A 0.55 kg computer hangs in the middle of an electronics rack inside a dry, round pressure hull; one carrier for it is needed a year. Three posts on a 156 mm circle, at 0, 120 and 240 degrees, clamp the carrier: their M4 studs are 12 mm long and need at least 5 mm of thread beyond it. The computer, 114 x 110 mm, has M4 threads 8 mm deep on a 90 mm square and is cooled by a fan on the axis above, while leads pass the carrier on a 188 mm circle and in bundles on a 166 mm circle, at every 30 degrees except at the posts.

This is a flat, lightly loaded plate in dry air that must not short a board, so I laser-cut it from acrylic. Students can also see the wiring through it.

Thickness follows from the screws. At 6 mm, the posts' studs keep 6 mm of thread, and an M4 x 12 screw reaches 6 mm into the computer's 8 mm holes.

The disc is 172 mm across, so its edge lies 8 mm inside the outer ring of leads. Nine round notches, 20 mm wide, take the inner bundles. They are open at the rim, so a lead with its plug on can be laid in from the side.

A 70 mm hole in the centre lets the fan's air reach the computer and stays clear of its four screws.

The part in FreeCAD (millimetres):

```python
"""Computer tray."""

import math
import FreeCAD as App
import Part
from FreeCAD import Vector

SIDES = (-1, 1)
CLEAR = {3: 3.4, 4: 4.5, 5: 5.5, 6: 6.6}
Z = Vector(0, 0, 1)


def polar(r, angle):
    return (r * math.cos(math.radians(angle)), r * math.sin(math.radians(angle)))


def circle_of(r, count, start=0):
    return [polar(r, start + k * 360 / count) for k in range(count)]


def four(x, y):
    return [(i * x, j * y) for i in SIDES for j in SIDES]


TRAY_D = 172
TRAY_T = 6
TRAY_NOTCH = 20
TRAY_POSTS = circle_of(78, 3)
NOTCH_ANGLES = [a for a in range(0, 360, 30) if a % 120]
COMPUTER_HOLES = four(45, 45)


def bore(points, d, depth):
    return [Part.makeCylinder(d / 2, depth, Vector(x, y, 0)) for x, y in points]


holes = [(COMPUTER_HOLES, CLEAR[4]), ([(0, 0)], 70)]

# The seams of the disc and the notches fall in the open mouths of the notches
sheet = Part.makeCylinder(TRAY_D / 2, TRAY_T).rotated(Vector(), Z, NOTCH_ANGLES[0])
notch = Part.makeCylinder(TRAY_NOTCH / 2, TRAY_T, Vector(TRAY_D / 2 - 2, 0, 0))
cutters = [notch.rotated(Vector(), Z, a) for a in NOTCH_ANGLES]
cutters += bore(TRAY_POSTS, CLEAR[4], TRAY_T)
for points, d in holes:
    cutters += bore(points, d, TRAY_T)

result = sheet.cut(cutters).removeSplitter()
Part.show(result)
```
